- The glowing "hand" at the end of a toy robot's sleeve, lit by a 3 mm lamp inside the sleeve.
- Datum: the sleeve's axis and its lower rim, z = 0, with the hand hanging down.
- The sleeve ends in a spigot of 17 mm inner and 18.3 mm outer radius, whose end face lies at z = −1.6.
- A ring is cemented over the spigot. It has an inside radius of 18.33 mm and a ledge at z = −2.8. Its mouth is 28.5 mm across and ends at z = −7.8.
- The hand is often the first thing to hit the floor when the toy falls from a table, and children pull at it.
- 400,000 a year.

The spigot and the ledge leave a slot 1.2 mm high, so the lens gets a flange of that thickness and 18.15 mm radius. The ring traps it there, and a child cannot pull it through a mouth of 28.5 mm.

Below the flange hangs a cup, 28.2 mm across, that reaches to z = −17.5. Its lower edge is rounded with 10.5 mm, which spreads a blow and makes the hand look like a fist. Clear polycarbonate takes such blows without splintering. The wall is 1.2 mm throughout, and the corner between cup and flange is rounded on both sides, since a sharp one would start a crack.

It is injection moulded. A flat, 0.5 mm deep, is cut into the flange's edge for the gate. The stub left there stays clear of the ring, which also hides it.

The model, in CadQuery:

```python
"""Hand lens."""

import math
import cadquery as cq

CORNER_R = 0.75
GAP = 0.15  # by which the flange's radius is less than the spigot's
FLANGE = 1.2
SPIGOT_R = 18.3
SPIGOT = 1.6
LENS_R = 14.1
LENS_SIDE = 10
LENS_DROP = 17.5
GATE_FLAT = 0.5  # on the lens's flange; the gate's vestige stands on it, clear of the ring


def lens_dome(inset, top):
    radius = LENS_R - inset
    bottom = inset - LENS_DROP
    corner = radius - 0.4
    turn = math.atan2(top - bottom, radius - corner)
    reach = (LENS_DROP - LENS_SIDE + 3 - inset) * math.tan(turn / 2)
    return (
        cq.Workplane("XZ")
        .moveTo(0, bottom)
        .lineTo(corner - reach, bottom)
        .tangentArcPoint(
            (corner + reach * math.cos(turn), bottom + reach * math.sin(turn)),
            relative=False,
        )
        .lineTo(radius, top)
        .lineTo(0, top)
        .close()
        .revolve(360, (0, 0, 0), (0, 1, 0))
    )


lens = (
    cq.Workplane("XY", origin=(0, 0, -SPIGOT))
    .circle(SPIGOT_R - GAP)
    .extrude(-FLANGE)
    .moveTo(SPIGOT_R - GAP, 0)
    .rect(2 * GATE_FLAT, SPIGOT_R)
    .cutBlind(-FLANGE)
    .union(lens_dome(0, -SPIGOT - FLANGE / 2))
)

# the corner between the dome and the underside of the flange
under = -SPIGOT - FLANGE
lens = lens.edges(
    cq.selectors.BoxSelector(
        (-LENS_R - 1, -LENS_R - 1, under - 0.1),
        (LENS_R + 1, LENS_R + 1, under + 0.1),
        boundingbox=True,
    )
).fillet(CORNER_R)

# the hollow and its rounded mouth
lens = (
    lens.cut(lens_dome(FLANGE, 0))
    .faces(">Z")
    .edges(cq.selectors.RadiusNthSelector(0))
    .fillet(CORNER_R + FLANGE)
)

result = lens
```
